A mobile disinfection robot keeps its relays and fuses in a sheet aluminium box with an open front. This part borders that opening, so that a cover can be closed on it tight against peroxide vapour. Datum: centre of the opening, x across, y up.
- Box: 400 × 176 mm outside, 2.66 mm walls. The outer faces of its ends lie at x = ±196. The joint to the box must be gas-tight.
- Cover: 400 × 176 mm, 4.76 mm thick, with 4.5 mm holes at x = ±62 and ±186, y = ±80. It is removed for service from outside only.
- Between them lies a 3 mm foam gasket, which must end up 2 mm thick however hard the screws are driven.
- A rail 364 mm long, carrying devices 90 mm high, goes in through the opening.
- 120 a year.

The part has to be flat, weldable and threaded, and still leave the box open. I laser-cut it from 4.76 mm 5052 sheet, the same alloy family as the box, and weld it on all round. It is anodised after welding.

The outside follows the box at 400 × 176 mm. The ends of the box stand 4 mm inside the frame's edge, which leaves a corner for the weld. The border is 16 mm wide, so the opening is 368 × 144 mm and the 364 mm rail passes with 2 mm at each end.

The cover's holes ask for M4 threads that work from outside. Eight 5.4 mm holes take self-clinching M4 nuts, with 5.3 mm of metal left on either side. The nuts' heads stand 2 mm proud of the outer face. The cover lands on them, which sets the gasket at 2 mm whatever the torque. But the nuts are open at the back and their holes lead into the box, so under plain screw heads vapour would creep in along all eight threads, past the gasket. I have therefore asked the cover's designer for an M4 sealing washer under each head, stainless steel with silicone, 1 mm thick; the box is tight only with all eight. On M4 × 10 screws they leave 10 − 4.76 − 1 = 4.24 mm of thread for the nut, just over one diameter. The screws are 124 mm apart along the long sides and 160 mm apart at the ends.

The model, in CadQuery:

```python
"""Box frame."""

import cadquery as cq

SIDES = (1, -1)
PLATE = 4.76


def grid(x, y, about=(0, 0)):
    return [(about[0] + sx * x, about[1] + sy * y) for sx in SIDES for sy in SIDES]


CLINCH = {3: (4.2, 6.35, 1.5), 4: (5.4, 7.9, 2), 5: (6.4, 8.7, 2)}  # self-clinching nuts: drilled hole, across, high

BOX_W = 400
BOX_H = 176
BOX_BORDER = 16
FRAME_HOLES = [point for x in (62, 186) for point in grid(x, (BOX_H - BOX_BORDER) / 2)]
t = PLATE
hole = CLINCH[4][0]

opening = (
    cq.Workplane("XY")
    .rect(BOX_W - 2 * BOX_BORDER, BOX_H - 2 * BOX_BORDER)
    .extrude(t)
    .edges("|Z")
    .fillet(4)
)

result = (
    cq.Workplane("XY")
    .rect(BOX_W, BOX_H)
    .extrude(t)
    .edges("|Z")
    .fillet(1)
    .faces(">Z")
    .workplane(origin=(0, 0, 0))
    .pushPoints(FRAME_HOLES)
    .hole(hole)
    .cut(opening)
)
```
